Two rods keep a palletizing robot's load level. This link swings on the elbow shaft and passes the force from one rod to the other. It rides on the moving arm, so its mass counts.

Origin on the elbow axis; x rearward, y right, z up; mm.
- Elbow shaft: 60 across, shoulder at y −186, end at y −270, for taper bearings 60 × 95 × 23 and a 70 × 85 × 8 seal.
- Front rod: pin at x −440, z 345; its eye, 36 wide, is centred on y −182.
- Rear rod: pin at x 310, z 143; its eye, 36 wide, is centred on y −365.
- Both pins are 40 across, carried at one end only, in taper bearings 40 × 68 × 19.
- At rest the rear rod pulls or pushes with 7.6 kN and the front one with 4.3; allow twice that in motion.
- The elbow's fixed ring ends at y −155.
- 400 a year.

The rods pull in planes 183 mm apart, so the link is twisted as well as bent. The rear rod acts 155 mm beside the main web: 7.6 kN × 0.155 m = 1.2 kN m at rest. An open web would wind up under that. A 15 mm back wall closes the section to a box round the hub, and the 16 mm web ramps out to a flange along its top edge.

A cored sand casting makes the box in one piece, and two 50 mm windows in the back hold and clear the core. A356 keeps it light; the T6 treatment gives the strength that the doubled loads need.

The front boss stands left of its rod and the rear boss right of its own, each 78 mm long and 5 mm from the eye. The small bearings stand 21 mm apart and the hub's 40, back to back, to resist the overhung pull. The hub ends at y −158, 3 mm short of the elbow's ring.

Three 5.5 mm holes in the web screw the casting to the machine's table. The one at x −130 lies at z 88, to pass below the box: 10 mm higher, the underside of the box behind the web would cover 1.6 mm of it, and an M5 screw couldn't pass.

The part in CadQuery (millimetres):

```python
"""Triangle."""

import math
import cadquery as cq

REAR_PIN = (310, 143)  # the rear rod's pins, from shoulder and elbow
FRONT_PIN = (-440, 345)  # the upper rod's pins, from elbow and wrist pivot
REAR_ROD_Y = -365
UPPER_ROD_Y = -190
STOCK = 3  # machining allowance on castings
DRAFT = 1.5
LEAD_IN = 1  # chamfer at the mouth of a seat


def left(y, at=(0, 0)):
    """A face that looks to -y, centred on the point (x, z)."""
    return cq.Plane((at[0], y, at[1]), (1, 0, 0), (0, -1, 0))


def right(y, at=(0, 0)):
    """A face that looks to +y; its own y runs downward."""
    return cq.Plane((at[0], y, at[1]), (1, 0, 0), (0, 1, 0))


def rear(x):
    return cq.Plane((x, 0, 0), (0, 1, 0), (1, 0, 0))


def outline(points):
    """A flat face through corners (u, v), or (u, v, radius) where they are rounded."""
    face = cq.Face.makeFromWires(cq.Wire.makePolygon([cq.Vector(p[0], p[1], 0) for p in points], close=True))
    for p in points:
        if len(p) > 2:
            corner = cq.Vector(p[0], p[1], 0)
            vertex = min(face.Vertices(), key=lambda v: (v.Center() - corner).Length)
            face = face.fillet2D(p[2], [vertex])
    return face


def prism(plane, points, depth):
    """The outline, extruded out of the plane."""
    face = outline(points).moved(plane.location)
    return cq.Workplane(obj=cq.Solid.extrudeLinear(face, plane.zDir * depth))


def slab(points, y0, y1):
    """A side outline (x, z) from y0 to y1."""
    return prism(left(y1), points, y1 - y0)


def turned(profile, plane):
    """The half section (r, z), revolved about the plane's normal."""
    face = outline(profile).moved(cq.Plane.named("XZ").location)
    solid = cq.Solid.revolve(face, 360, cq.Vector(0, 0, 0), cq.Vector(0, 0, 1))
    return cq.Workplane(obj=solid.moved(plane.location))


def boss(plane, d, depth):
    """A round boss behind a face, d across at the face, with draft and machining stock."""
    foot = d / 2 + (depth + STOCK) * math.tan(math.radians(DRAFT))
    return turned([(0, STOCK), (d / 2, STOCK), (foot, -depth), (0, -depth)], plane)


def rod(plane, d, depth, start=0.0):
    """A cylinder that runs into the plane."""
    return cq.Workplane(plane).workplane(offset=start).circle(d / 2).extrude(-(depth + start))


def lofted(sections):
    """A ruled solid through (x, corners) sections."""
    wires = [outline(points).outerWire().moved(rear(x).location) for x, points in sections]
    return cq.Workplane(obj=cq.Solid.makeLoft(wires, True).clean())


# taper roller bearings: outside, width, width of the outer ring, abutment before the cup
LARGE = (95, 23, 17.5, 91)  # 32012: triangle
SMALL = (68, 19, 14.5, 65)  # 32008: levelling rods
LARGE_SEAL, SMALL_SEAL = 85, 65
CAP_SPIGOT = 7
LARGE_CAP, SMALL_CAP = 124, 102
LARGE_CAP_SCREWS, SMALL_CAP_SCREWS = (55, 40), (43, 90)  # radius, first angle
EYE_GAP, EYE_WIDTH = 5, 36
LARGE_CORE, SMALL_CORE = 76, 56  # cast holes, which stay as the ways for spacers and sleeves


def pivot_bore(plane, bearing, seal, cap, length, recess, apart):
    """The milled face and seats of a boss whose load lies beside it. Its two bearings stand back to back,
    with a ring between the cups and one between the cones. Depths are from the cap's face."""
    outside, width, cup, before_cup = bearing
    inner_cup = recess + width + apart
    floor = step = inner_cup + cup
    cage = []
    if before_cup > seal:  # room for the cage
        step = inner_cup + width + 3
        cage = [(before_cup / 2, -floor), (before_cup / 2, -step)]
    r, face = outside / 2, cap / 2 + 7
    return turned([(0, STOCK + 1), (face, STOCK + 1), (face, 0), (r + LEAD_IN, 0), (r, -LEAD_IN), (r, -floor),
                   *cage, (seal / 2, -step), (seal / 2, 4 - length), (0, 4 - length)], plane)


def cap_screws(plane, radius, start):
    """Three M6 holes, 18 deep, with the tap drill's run-out and point."""
    point = 2.5 / math.tan(math.radians(70))
    hole = turned([(0, 0), (3, 0), (3, -18), (2.5, -18), (2.5, -21), (0, -21 - point)], cq.Plane.named("XY")).val()
    return cq.Workplane(plane).polarArray(radius, start, 360, 3).eachpoint(lambda place: hole.moved(place), True)


HUB_LENGTH = 109
ROD_BOSS = 78
UPPER_EYE_SHIFT = 8  # the upper rod's eyes lie off its middle, to opposite sides
TRIANGLE_FACE = left(-279)
TRIANGLE_FRONT = left(UPPER_ROD_Y + UPPER_EYE_SHIFT - EYE_WIDTH / 2 - EYE_GAP - ROD_BOSS, FRONT_PIN)
TRIANGLE_REAR = right(REAR_ROD_Y + EYE_WIDTH / 2 + EYE_GAP + ROD_BOSS, REAR_PIN)
TRIANGLE_WALL, BACK_WALL = 16, 15
TRIANGLE_ROWS = [(-430, -206, -272, 298, 306, 376), (-220, -204, -286, 146, 240, 332), (-30, -202, -296, 2, 180, 288), (110, -202, -308, 38, 146, 250),
                 (205, -232, -324, 70, 124, 216), (310, -272, -334, 102, 110, 176)]
BACK_ROWS = [(-220, -204, -172, 180, 328), (-30, -202, -159, 4, 284), (110, -202, -159, 40, 246), (205, -232, -188, 72, 212), (272, -258, -232, 92, 186)]
BACK_WINDOWS = [(-120, 220), (90, 160)]
HUB_LONG = BACK_ROWS[1][2] - TRIANGLE_FACE.origin.y + 1


def triangle_back(wall=0):
    return lofted([(x, [(web - 8 - wall, low + 1.2 * wall), (back - wall, low + 12 + wall, 12), (back - wall, top - 12 - wall, 12), (web - 8 - wall, top - wall)])
                   for x, web, back, low, top in BACK_ROWS])


def section(web, out, low, fold, top):
    """A web that ramps out to a flange along the top edge."""
    t, band = TRIANGLE_WALL, 34
    return [(web, low, 5), (web - t, low, 5), (web - t, fold, 4), (out, top - band, 7), (out, top, 7), (web, top, 5), (web, top - t + 2, 5),
            (out + t, top - t + 2, 4), (out + t, top - band + 10, 4), (web, fold + 12, 6)]


def triangle_casting():
    x0 = BACK_ROWS[0][0] + BACK_WALL
    room = cq.Workplane("XY").box(200 - x0, 400, 400, centered=False).translate((x0, -400, 0))
    back = triangle_back().cut(triangle_back(BACK_WALL).intersect(room))
    for at in BACK_WINDOWS:
        back = back.cut(rod(right(-150, at), 50, 42))

    box_end = lofted([(x, [(web, low), (web, top), (out, top), (out, top - 26)])
                      for x, web, out, low, top in ((200, -234, -314, 126, 208), (275, -266, -322, 118, 182))])
    neck = lofted([(x, [(y0, low, 6), (y1, low, 6), (y1, top, 6), (y0, top, 6)])
                   for x, y0, y1, low, top in ((190, -236, -222, 68, 140), (250, -284, -250, 80, 204), (306, -306, -256, 91, 195))])
    pad = lofted([(x, [(y, low), (y + 14, low), (y + 14, 130), (y, 130)]) for x, y, low in ((160, -238, 62), (236, -277, 84))])  # pad on the web
    cap_y = TRIANGLE_REAR.origin.y - 2
    cap_room = prism(cq.Plane.named("XY"), [(205, -170), (254, cap_y, 12), (400, cap_y), (400, -170)], 300)  # room for the rear cap

    blend = turned([(50, -6), (92, -6), (92, -0.5), (LARGE_CAP / 2 + 1, 0.5, 22), (LARGE_CAP / 2 - 1, 34), (50, 34)], left(-202 - TRIANGLE_WALL))
    blend = blend.intersect(slab([(-130, 88), (-30, 12), (110, 46), (110, 130), (-130, 130)], -280, -200))

    return (
        lofted([(x, section(*row)) for x, *row in TRIANGLE_ROWS])
        .union(back)
        .union(box_end)
        .union(neck)
        .union(pad)
        .cut(cap_room)
        .union(boss(TRIANGLE_FACE, LARGE_CAP, HUB_LONG))
        .union(boss(TRIANGLE_FRONT, SMALL_CAP, ROD_BOSS))
        .union(boss(TRIANGLE_REAR, SMALL_CAP, ROD_BOSS))
        .union(slab([(50, -22), (60, -22), (72, 22, 40), (118, 56), (50, 56)], -217, -166))
        .union(blend)
        .union(slab([(-366, 262), (-376, 250, 2), (-316, 207, 2), (-308, 219)], -219, -207))
        .cut(rod(TRIANGLE_FACE, LARGE_CORE, HUB_LONG + 4, 6))
        .cut(rod(TRIANGLE_FRONT, SMALL_CORE, ROD_BOSS + 4, 6))
        .cut(rod(TRIANGLE_REAR, SMALL_CORE, ROD_BOSS + 4, 6))
    )


triangle = (
    triangle_casting()
    .cut(pivot_bore(TRIANGLE_FACE, LARGE, LARGE_SEAL, LARGE_CAP, HUB_LENGTH, CAP_SPIGOT, 40))
    .cut(cap_screws(TRIANGLE_FACE, *LARGE_CAP_SCREWS))
)
for plane in (TRIANGLE_FRONT, TRIANGLE_REAR):
    triangle = triangle.cut(pivot_bore(plane, SMALL, SMALL_SEAL, SMALL_CAP, ROD_BOSS, 4, 21)).cut(cap_screws(plane, *SMALL_CAP_SCREWS))

# tooling holes; the last passes below the box
tooling = cq.Workplane(left(-222)).pushPoints([(-290, 222), (-220, 164), (-130, 88)]).circle(5.5 / 2).extrude(-22)

result = triangle.cut(tooling)
```
